- Keeps rain, dust and rinsing water out of a drone's body where a landing leg passes through the lower shell.
- The shell has a window of 42 × 39 mm with 7 mm corners. The leg's fitting fills much of it, so nothing may reach into the window.
- Round the window, on the inside, is a flat land 5 mm wide.
- A flat metal plate lies 1.4 mm above the land. At one corner it reaches only 2 mm past the window; elsewhere it covers the land's inner 3.5 mm.
- Shell and plate are screwed together at four points some way off, so the closing force must stay low.
- 8,000 a year.

A gap of 1.4 mm between a moulded shell and a flat plate needs something soft that follows both. Closed-cell EPDM sponge does this with little force and doesn't soak up water. Solid rubber would push the shell away between its distant screws.

The frame is 2 mm thick, so the gap squeezes it by 0.6 mm, or 30%. That leaves some squeeze where the shell bows.

Its inside matches the window at 42 × 39 mm with 7 mm corners. The band is 3.5 mm wide, which makes the outside 49 × 46 mm and leaves 1.5 mm of the land free. At the corner where the plate ends early, 2 mm of the band is still pressed.

The free land is no play for placing the frame by eye: if it lies 1.5 mm off, it stands 1.5 mm into the window on one side, and as little as 0.5 mm of it is pressed at the short corner. So it is laid round a plug that fills the window and stands 2 mm above the land, and is glued to the land; then the plug is taken out.

A steel-rule die cuts both outlines from sheet in one stroke.

CAD program (build123d, mm):

```python
"""Leg seal."""

from build123d import *

LEG_WINDOW = (42, 39)
LEG_WINDOW_R = 7
LEG_SEAL_W = 3.5
LEG_SEAL_T = 2


def pad(w, h, z=0, at=((0, 0),), radius=0, plane=Plane.XY):
    """Rectangles at a height over a plane."""
    with BuildSketch(plane.offset(z)) as pads:
        with Locations(*at):
            RectangleRounded(w, h, radius) if radius else Rectangle(w, h)
    return pads.sketch


with BuildPart() as seal:
    extrude(pad(*(side + 2 * LEG_SEAL_W for side in LEG_WINDOW), radius=LEG_WINDOW_R + LEG_SEAL_W), LEG_SEAL_T)
    extrude(pad(*LEG_WINDOW, radius=LEG_WINDOW_R), LEG_SEAL_T, mode=Mode.SUBTRACT)

result = seal.part
```
